- Carries the swivel motor's torque to the reducer's centre gear in a welding robot.
- Mating gear: module 1.5, 115 teeth, 20° pressure angle, 14 mm wide, with its axis 112.5 mm from the motor's. The step-down needed here is about 3.3 to 1.
- Motor shaft: 22 mm diameter, ending 34 mm from the motor's face, with a 6 mm key whose top is 13.5 mm from the axis. A pilot takes up the first 5 mm.
- The mating teeth lie from 1 to 15 mm back from the shaft's end.
- The pinion goes in on the motor, through a 62 mm bore.
- Load: 14.3 N m peak, both directions, up to 3,400 rpm, in grease.
- Yearly need: 300.

The centre distance settles the teeth: 2 × 112.5 / 1.5 − 115 = 35, which gives 115/35 = 3.29 to 1. The tip circle is 1.5 × 37 = 55.5 mm and passes the 62 mm bore, so motor and pinion go in as one.

At the pitch radius of 26.25 mm the peak torque is 545 N. Over 14 mm of contact that makes about 70 MPa at the tooth root. Strength is no trouble. Wear at 3,400 rpm is what asks for hard flanks, so I turn the blank from 16MnCr5, hob it and case-harden it. The teeth are 16 mm wide and overlap the mating gear by 1 mm at each end. They are thinned by 0.06 mm for backlash.

Behind them a hub 42 mm across and 11 mm long holds an M5 set screw over the key, which stops the pinion creeping along the shaft. At 27 mm overall it ends 2 mm short of the motor's pilot. The keyway is only 0.01 mm wider than the key, because the torque reverses.

The model, in build123d:

```python
"""J1 pinion."""

import math
from typing import NamedTuple
from build123d import *

class Servo(NamedTuple):
    frame: float
    circle: float
    screw: float
    flange: float
    pilot: float
    pilot_h: float
    case: float
    length: float
    cap: float
    shaft: float
    shaft_l: float
    key: float


class Gear(NamedTuple):
    module: float
    teeth: int
    width: float
    backlash: float

    @property
    def tip(self):
        return self.module * (self.teeth + 2)


def polar(radius, angle, about=(0, 0)):
    return about[0] + radius * math.cos(math.radians(angle)), about[1] + radius * math.sin(math.radians(angle))


def front(x, y=0, z=0):
    return Plane((x, y, z), (0, 1, 0), (1, 0, 0))


LEAD_IN = 0.5
KEY_PLAY = 0.01
SERVO_130 = Servo(frame=130, circle=145, screw=8, flange=12, pilot=110, pilot_h=5, case=128, length=162, cap=84, shaft=22, shaft_l=34, key=6)
J1_PINION = Gear(1.5, 35, 16, 0.06)
PINION_HUB = 42
PINION_HUB_L = 11


def turned(profile, plane=Plane.XY):
    """A solid of revolution about the plane's normal; corners are (diameter, height) and may carry a radius."""
    corners = [Vector(p[0] / 2, 0, p[1]) for p in profile]
    face = Face(Wire.make_polygon(corners))
    for corner, p in zip(corners, profile):
        if len(p) > 2:
            face = face.fillet_2d(p[2], [face.vertices().sort_by_distance(corner)[0]])
    return plane * Solid.revolve(face, 360, Axis.Z)


def rod(plane, d, start, end, at=(0, 0)):
    return Solid.make_cylinder(d / 2, abs(end - start), Plane(plane.from_local_coords((*at, min(start, end))), plane.x_dir, plane.z_dir))


def block(x0, x1, y0, y1, z0, z1):
    return Solid.make_box(x1 - x0, y1 - y0, z1 - z0, Plane((x0, y0, z0)))


def flank(gear, teeth, radius):
    """Half the angle that a 20 degree involute tooth takes up at a radius."""
    base = gear.module * teeth / 2 * math.cos(math.radians(20))
    roll = math.acos(min(base / radius, 1))
    return math.degrees((math.pi / 2 - gear.backlash / gear.module) / teeth + math.tan(math.radians(20)) - math.radians(20) - math.tan(roll) + roll)


def toothed(gear, z):
    """Spur teeth from height z up, with one tooth on +X."""
    root, tip = gear.module * (gear.teeth / 2 - 1.25), gear.tip / 2
    start = max(root, gear.module * gear.teeth / 2 * math.cos(math.radians(20)))
    radii, edges = (start, (start + tip) / 2, tip), []
    for k in range(gear.teeth):
        at = lambda r, side, k=k: Vector(*polar(r, k * 360 / gear.teeth + side * flank(gear, gear.teeth, r)), z)
        edges += [Edge.make_three_point_arc(*(at(r, side) for r in radii)) for side in (-1, 1)]
        edges += [Edge.make_line(at(tip, -1), at(tip, 1)), Edge.make_line(at(root, 1), at(root, -1, k + 1))]
        edges += [Edge.make_line(at(root, side), at(start, side)) for side in (-1, 1) if start > root]
    return Solid.extrude(Face(Wire(edges)), (0, 0, gear.width))


def stepped(start, *steps, lead=LEAD_IN, bore=False):
    """The corners of a turned contour from steps of (diameter, where it ends), with a chamfer at both ends."""
    corners, way = [], 2 * lead if bore else -2 * lead
    for d, end in steps:
        corners += [(d, start), (d, start := end)]
    (d0, z0), (d1, z1) = corners[0], corners[-1]
    return [(d0 + way, z0), (d0, z0 + lead), *corners[1:-1], (d1, z1 - lead), (d1 + way, z1)] if lead else corners


def bush(outside, inside=None):
    return turned(outside + (inside[::-1] if inside else [(0, outside[-1][1]), (0, outside[0][1])]))


def keyway(servo, start, end, play=0.0):
    """ISO 773 key or keyway along Z, on the +X side."""
    return block(0, servo.shaft / 2 + 2.5 + (0.2 if play else 0), -(servo.key + play) / 2, (servo.key + play) / 2, start, end)


top = J1_PINION.width + PINION_HUB_L
with BuildPart() as pinion:
    add([toothed(J1_PINION, 0), rod(Plane.XY, PINION_HUB, J1_PINION.width, top)])
    add([bush(stepped(0, (SERVO_130.shaft, top), bore=True)), keyway(SERVO_130, 0, top, KEY_PLAY)], mode=Mode.SUBTRACT)
    add(rod(front(0, 0, top - PINION_HUB_L / 2), 5, 0, PINION_HUB), mode=Mode.SUBTRACT)

result = pinion.part
```
